A resolver's fixed ring, 52.4 mm across, sits in a bore at the rear of a motor and must be held without play or damage, yet be free to turn for setting before it is fixed. It stands 0.3 mm proud of the shield's machined face, and its edge has a 0.5 mm chamfer. That face is 62 mm across round the bore and is joined by three 10 mm bosses with M3 threads, 8 mm deep, at radius 32 mm and 30°, 150° and 270°. Windings and turning parts fill the middle out to a diameter of 41 mm. A 10 mm lead hole at radius 39 mm and 90° must stay open, and 10 mm is free above the face. The place is dry, warm and shaken by the motor. Production is 1,500 a year.

The 0.3 mm by which the resolver stands proud can serve as spring travel, so the clamp is a flat ring that bends when its screws are tightened. It needs no forming. Stainless 301 spring sheet, 0.8 mm thick, keeps its force in the heat, and laser cutting avoids a press tool at 1,500 a year.

The ring runs from radius 26.7 to 32 mm, just outside the resolver. Six tabs, 5 mm wide, reach in to 23.5 mm, past the chamfer onto the flat edge, and stay 3 mm clear of the windings. Six points spread the force evenly. I estimate 130 N in all, to be tested.

Three round lugs of 9 mm carry the M3 screws. With the screws loose the resolver can still be turned. Between the lugs the ring ends 2 mm short of the lead hole.

CAD program (CadQuery, mm):

```python
"""Resolver clamp."""

import math
import cadquery as cq

CLEARANCE = {3: 3.4, 4: 4.5, 5: 5.5, 6: 6.6, 8: 9}
RESOLVER_D = 52.4
CLAMP_R = 32
CLAMP_T = 0.8
CLAMP_LUG = 9
TAB_R, TAB_W = 23.5, 5


def around(radius, count, start=0):
    """Points on a bolt circle."""
    return [(radius * math.cos(a), radius * math.sin(a)) for a in (math.radians(start + 360 * k / count) for k in range(count))]


CLAMP_SCREWS = around(CLAMP_R, 3, 30)

clamp = (
    cq.Workplane("XY")
    .circle(CLAMP_R)
    .circle(RESOLVER_D / 2 + 0.5)
    .extrude(CLAMP_T)
    .pushPoints(CLAMP_SCREWS)
    .circle(CLAMP_LUG / 2)
    .extrude(CLAMP_T)
    .polarArray(TAB_R + TAB_W / 2, 0, 360, 6)
    .rect(TAB_W, TAB_W)
    .extrude(CLAMP_T)
    .edges("|Z")
    .fillet(1)
    .pushPoints(CLAMP_SCREWS)
    .circle(CLEARANCE[3] / 2)
    .cutThruAll()
)

result = clamp
```
